This is the lower half of a collar round a drone's arm, and it holds a landing leg that must be replaceable. The origin is where an upright key crosses the arm's axis. The arm fitting is a 43 mm cylinder from 18 mm inboard to 22 mm outboard. The key, 11.9 mm across, reaches 40 mm below the axis. Beside the key, level with the axis, a rivet's head 6.7 mm across stands 1.3 mm proud of the fitting, on the right as one looks outboard. The upper half meets this one at the axis, with M5 bolts 5 mm inboard and 33 mm to either side. The hull's oval end, 54 x 50 mm, comes to 20 mm inboard and must be covered. A 62 mm sleeve turns from 23 mm outboard. The leg is an 18 mm tube; its axis passes 27 mm outboard and 125 mm down, splayed 13 degrees outward. The foot's tip, 460 mm down, takes 320 N sideways or 1,020 N along the leg. 200 a year, used outdoors.

Half a collar, a slanted socket and a hull recess in one piece would need many set-ups on a mill, so I print it in PA12 powder.

The leg goes 78 mm deep. With 320 N at the foot, some 343 mm below the mouth, the bore sees a peak of about 7 MPa, which nylon bears easily. About 5 mm of material surrounds the tube, and the strut widens from there up to the full length of the collar along the arm.

For replacement the mouth has a slit, 1.6 mm wide and 20 mm long, and an ear for one M4 bolt. The slit ends in a round hole so that no crack starts there. The ear's spot faces, 12.5 mm across, admit a socket for a 7 mm nut. The leg needs no cross hole at its most bent section.

The collar is hollow between ribs. One rib and a solid boss back the key. 320 N at 460 mm twist the collar with 147 N m. The key seats over 18 mm in this half, on average 30.5 mm from the axis, and presses there with about 23 MPa, some half of what the nylon bears. Shallow panels are sunk in the flanks.

CAD program (CadQuery, mm):

```python
"""Leg bracket. The origin lies on the arm's axis, 47 mm outboard of the key; x points outboard and z up."""

import math
import cadquery as cq

SEAT_R = 335  # this program's origin, from the drone's centre
STUB_END = 268
STUB_ROWS = ((100, 46, 42), (STUB_END, 27, 25))  # radius, half width, half height
PRINTED_PLAY = 0.4
CLEAR = {3: 3.4, 4: 4.5, 5: 5.5}
ROOT_D = 43
PEG_X, PEG_HOLE = -47, 12
COLLAR_X, COLLAR_R, COLLAR_WALL, COLLAR_GAP = (-73, -25), 34.5, 2.2, 0.3
COLLAR_WING = (49, 5)  # tip centre, tip radius
COLLAR_PLAN = ((COLLAR_X[0], 43), (-61, 54), (-53, 54), (COLLAR_X[1], 35))
COLLAR_BAY = (-61.5, -30)  # hollow between the clamping ribs
COLLAR_PANEL, PANEL_DEPTH, PANEL_CORNER = ((-69, 2), (-29, 2), (-29, 16), (-52, 33), (-60, 33), (-69, 23)), 1.5, 2  # sunk in each flank: x, down the slope
COLLAR_SCREW = (-52, 33)
COLLAR_SEAT = 8
COLLAR_POCKET = (22, 12)
EYE_D = 16
LEG_D = 18
LEG_SPLAY = 13
LEG_DEPTH = 78
LEG_MOUTH = (-20, -125)  # where the leg leaves its bracket: x, z
LEG_PLAY = 0.3  # on the diameter, round leg and key
LEG_BOLT = (13.5, 8)
LEG_EAR, LEG_SPOT, LEG_SLIT = (11, 20), 12.5, (1.6, 20)  # diameter, width; room for a 7 mm socket; width, length
KEY_D = PEG_HOLE - 0.1
KEY_Z = (-40, 31)
KEY_RIB = (12, 8)
STRUT_ROWS = ((-26, -73, -25.5, 38, 4), (-38, -73, -25.5, 38, 4), (-39, -72.5, -25, 35, 6), (-44, -71, -22, 34, 8), (-76, -56, -15.5, 31, 11), (-116, -37, -7.5, 29, 14))  # z, x from, x to, width, corner
STRUT_D = 29
SIDES = (-1, 1)


def polar(radius, angle):
    return radius * math.cos(math.radians(angle)), radius * math.sin(math.radians(angle))


def mirrored(half):
    return [*half, *[(x, -y) for x, y in reversed(half)]]


def prism(points, plane, depth, radius, inset=0):
    """A closed outline with rounded corners, drawn in by inset, and extruded by depth to both sides of its plane."""
    outline = cq.Workplane(plane).workplane(offset=-depth).polyline(points).close()
    if inset:
        outline = outline.offset2D(-inset, "intersection")
    return outline.extrude(2 * depth).edges(cq.selectors.ParallelDirSelector(plane.zDir)).fillet(radius)


def stub(wall, end):
    (r0, w0, h0), (r1, w1, h1) = STUB_ROWS
    run = (end - r0) / (r1 - r0)
    return (
        cq.Workplane("YZ", origin=(r0 - SEAT_R, 0, 0))
        .ellipse(w0 - wall, h0 - wall)
        .workplane(offset=end - r0)
        .ellipse(w0 + (w1 - w0) * run - wall, h0 + (h1 - h0) * run - wall)
        .loft()
    )


def collar_block(inset, x0, x1):
    """The winged body of a collar, drawn in by inset."""
    radius, (tip, tip_r) = COLLAR_R - inset, (COLLAR_WING[0], COLLAR_WING[1] - inset)
    lean = math.degrees(math.acos((radius - tip_r) / tip))
    flank = cq.Plane(origin=(0, *polar(COLLAR_R, lean)), xDir=(1, 0, 0), normal=(0, *polar(1, lean)))
    panels = (
        prism(COLLAR_PANEL, flank, PANEL_DEPTH + inset, PANEL_CORNER + inset, -inset)
        .mirror("XZ", union=True)
        .mirror("XY", union=True)
    )
    (a, b), (c, d) = polar(radius, lean), polar(tip_r, lean)
    return (
        cq.Workplane("YZ", origin=(x0, 0, 0))
        .moveTo(-a, b)
        .threePointArc((0, radius), (a, b))
        .lineTo(tip + c, d)
        .lineTo(tip + tip_r, 0)
        .lineTo(tip + c, -d)
        .lineTo(a, -b)
        .threePointArc((0, -radius), (-a, -b))
        .lineTo(-tip - c, -d)
        .lineTo(-tip - tip_r, 0)
        .lineTo(-tip - c, d)
        .close()
        .extrude(x1 - x0)
        .intersect(prism(mirrored(COLLAR_PLAN), cq.Plane.XY(), 50, 3 - inset, inset))
        .cut(panels)
    )


LEG_AXIS = cq.Location((LEG_MOUTH[0], 0, LEG_MOUTH[1]), (0, 1, 0), -LEG_SPLAY)

# the leg's socket and bore, drawn on the leg's axes
socket = (
    cq.Workplane("XY")
    .circle(STRUT_D / 2 + 0.6)
    .extrude(16)
    .union(cq.Workplane("XY").circle(STRUT_D / 2 + 2).extrude(4))
    .union(  # the clamp's ear
        cq.Workplane("XZ", origin=(LEG_BOLT[0] / 2, LEG_EAR[1] / 2, LEG_BOLT[1]))
        .slot2D(LEG_BOLT[0] + LEG_EAR[0], LEG_EAR[0])
        .extrude(LEG_EAR[1])
    )
)
bore = (
    cq.Workplane("XY")
    .circle((LEG_D + LEG_PLAY) / 2)
    .extrude(LEG_DEPTH)
    .union(cq.Workplane(obj=cq.Solid.makeCone(LEG_D / 2 + 0.8, LEG_D / 2, 0.8)))
    .union(cq.Workplane("XY").box(STRUT_D, *LEG_SLIT, centered=(False, True, False)))
    # the slit ends in a hole, so that no crack starts there
    .union(cq.Workplane("YZ", origin=(0, 0, LEG_SLIT[1])).circle(LEG_SLIT[0]).extrude(STRUT_D))
    .union(cq.Workplane("XZ", origin=(LEG_BOLT[0], 0, LEG_BOLT[1])).cylinder(STRUT_D, CLEAR[4] / 2))
)
for side in SIDES:
    bore = bore.union(
        cq.Workplane("XZ", origin=(LEG_BOLT[0], side * LEG_EAR[1], LEG_BOLT[1])).cylinder(LEG_EAR[1], LEG_SPOT / 2)
    )
socket = cq.Workplane(obj=socket.val().moved(LEG_AXIS))
bore = cq.Workplane(obj=bore.val().moved(LEG_AXIS))

sections = [
    cq.Sketch().rect(x1 - x0, width).vertices().fillet(corner).moved(cq.Location(((x0 + x1) / 2, 0, z)))
    for z, x0, x1, width, corner in STRUT_ROWS
]
strut = cq.Workplane("XY").placeSketch(*sections).loft(ruled=True).union(socket)

# The half below the arm's axis. It clamps the arm fitting and covers the end of the hull.
screws = [(COLLAR_SCREW[0], j * COLLAR_SCREW[1]) for j in SIDES]
ribs = (
    cq.Workplane("XY")
    .pushPoints(screws)
    .box(COLLAR_POCKET[0] + 5, COLLAR_POCKET[1] + 4, 80)
    .union(cq.Workplane("XY", origin=(PEG_X, 0, 0)).cylinder(80, EYE_D / 2 + 2.2))
    .union(  # a rib backs the key, and stops short of the arm fitting's rivet
        cq.Workplane("XY", origin=(PEG_X, 0, -KEY_RIB[1])).rect(KEY_RIB[0], 2 * COLLAR_SCREW[1]).extrude(-40)
    )
)
room = collar_block(COLLAR_WALL, *COLLAR_BAY).cut(ribs)

result = (
    collar_block(0, *COLLAR_X)
    .union(strut)
    .cut(room)
    .cut(cq.Workplane("XY", origin=(0, 0, -COLLAR_GAP)).rect(300, 300).extrude(100))
    .cut(cq.Workplane("YZ").circle(ROOT_D / 2).extrude(-90))
    .cut(stub(-0.3, STUB_END + 0.8))
    .cut(  # the key's seat
        cq.Workplane("XY", origin=(PEG_X, 0, sum(KEY_Z) / 2))
        .cylinder(KEY_Z[1] - KEY_Z[0] + PRINTED_PLAY, (KEY_D + LEG_PLAY) / 2)
    )
    .cut(cq.Workplane("XY").pushPoints(screws).cylinder(40, CLEAR[5] / 2))
    .cut(cq.Workplane("XY", origin=(0, 0, -COLLAR_SEAT)).pushPoints(screws).slot2D(*COLLAR_POCKET).extrude(-20))
    .cut(bore)
)
```
